- Job: one press frees both blades of an electric knife.
- Datum: button axis at x 0, y 0; z from the worktop; nose toward -y.
- Cover opening: radius 12.25, cut off flat at y -8.75, corners 5.25. Its guide wall ends at z 60. Outside, the skin lies at z 71 on the axis and rises rearward at about 25°.
- Two latch leaves, one each side of x 0 from x 0.4 outward, tops at z 23.1 to 23.3. Both must go below z 21.6. They push back with about 24 N together at worst.
- Room between the moving blade carriers: x ±2.1.
- Drive cover: a collar with its top at z 44.1 and a 3.9 x 3.8 hole down to z 38.6.
- Return spring: Ø12 outside, Ø10 inside, 22.9 long when fitted, foot at z 41.1.
- A hard push of 50 N must do no harm.
- Wet, greasy fingers. 100,000 a year.

The finger presses above z 71 and the leaves are at z 23, so the button is a cap with a long stem. ABS moulds both in one piece, in a colour that marks the part to press.

- The stem ends at z 23.9, at least 0.6 mm above the resting leaves, so it stays off them while the knife runs.
- Travel is 3 mm. The stem's end then stands at z 20.9, 0.7 mm below what frees the blades.
- A shoulder on the stem meets the collar at that point, so what is left of a 50 N push goes into the drive cover and not into the leaves.
- The stem is 3.1 x 3 mm at its end and thickens upward by its draft, with at least 0.2 mm a side in the collar.
- A flange 1.6 mm wider than the cap stops it under the cover.
- The cap is hollow with 1.6 mm walls. Crossed ribs inside seat the spring at z 64.
- The top is a shallow dome, sloped 25° like the skin.

The model, in CadQuery:

```python
"""Release button, drawn with its axis at y 46 instead of y 0; x and z are as in the datum."""

import math
import cadquery as cq

DRAFT = 0.6
BLADE_EDGE = 21.6
HOOK_DEPTH = 1.5
PLAY = 0.1
CARRIER_TOP = 38.5
LATCH_PRELOAD = 0.4
LATCH_Z = BLADE_EDGE + HOOK_DEPTH + LATCH_PRELOAD  # its upper face, unbent
FRAME_TOP = CARRIER_TOP + PLAY
PLATE_T = 2.5
PLATE_TOP = FRAME_TOP + PLATE_T
RELEASE_Y, RELEASE_R, RELEASE_FLAT, RELEASE_TOP, RELEASE_SLOPE = 46, 12, 8.5, 73.6, 25
RELEASE_FLANGE_Z, RELEASE_SEAT_Z, RELEASE_TRAVEL = 60, 64, 3
STEM_W, STEM_L, COLLAR_TOP = 3.6, 3, PLATE_TOP + 3
BUTTON_WALL = 1.6


def tan(degrees):
    return math.tan(math.radians(degrees))


def rib(x, y, tip, root, w, l, draft=DRAFT):
    """A rib or pocket along z, w by l at its tip and drafted toward its root."""
    grow = 2 * abs(root - tip) * tan(draft)
    return (
        cq.Workplane("XY", origin=(x, y, tip))
        .rect(w, l)
        .workplane(offset=root - tip)
        .rect(w + grow, l + grow)
        .loft(ruled=True)
    )


def release_prism(grow, low, high):
    """The release button's D-shaped outline, narrowing upward."""
    corner_r = 5
    r, flat = RELEASE_R - corner_r, RELEASE_FLAT - corner_r
    x = math.sqrt(r**2 - flat**2)  # centres of the rounded corners
    return (
        cq.Workplane("XY", origin=(0, RELEASE_Y, low))
        .moveTo(-x, -flat)
        .lineTo(x, -flat)
        .threePointArc((0, r), (-x, -flat))
        .close()
        .offset2D(corner_r + grow)
        .extrude(high - low, taper=DRAFT)
    )


def dome(inset):
    slope = math.radians(RELEASE_SLOPE)
    centre = (0, RELEASE_Y + 70 * math.sin(slope), RELEASE_TOP - 70 * math.cos(slope))
    return cq.Workplane("XY", origin=centre).sphere(70 - inset)


low, stop_z = RELEASE_FLANGE_Z - BUTTON_WALL, COLLAR_TOP + RELEASE_TRAVEL
room = (
    release_prism(-BUTTON_WALL, low, 90)
    .intersect(dome(BUTTON_WALL))
    .cut(rib(0, RELEASE_Y, RELEASE_SEAT_Z, 90, 30, 1.2))  # spring seat
    .cut(rib(0, RELEASE_Y, RELEASE_SEAT_Z, 90, 1.2, 30))
    .cut(rib(0, RELEASE_Y, stop_z, 90, STEM_W, STEM_L + 3))
)
button = (
    release_prism(0, low, 90)
    .intersect(dome(0))
    .faces("%SPHERE")
    .edges()
    .fillet(1.2)
    .union(release_prism(1.6, low, RELEASE_FLANGE_Z))  # flange
    .cut(room)
    .union(rib(0, RELEASE_Y, stop_z, low + 1, STEM_W, STEM_L + 3))  # its shoulder stops on the drive cover
    .union(rib(0, RELEASE_Y, LATCH_Z + 0.4, stop_z, STEM_W - 0.5, STEM_L))  # stem that bends both latches
)

result = button
```
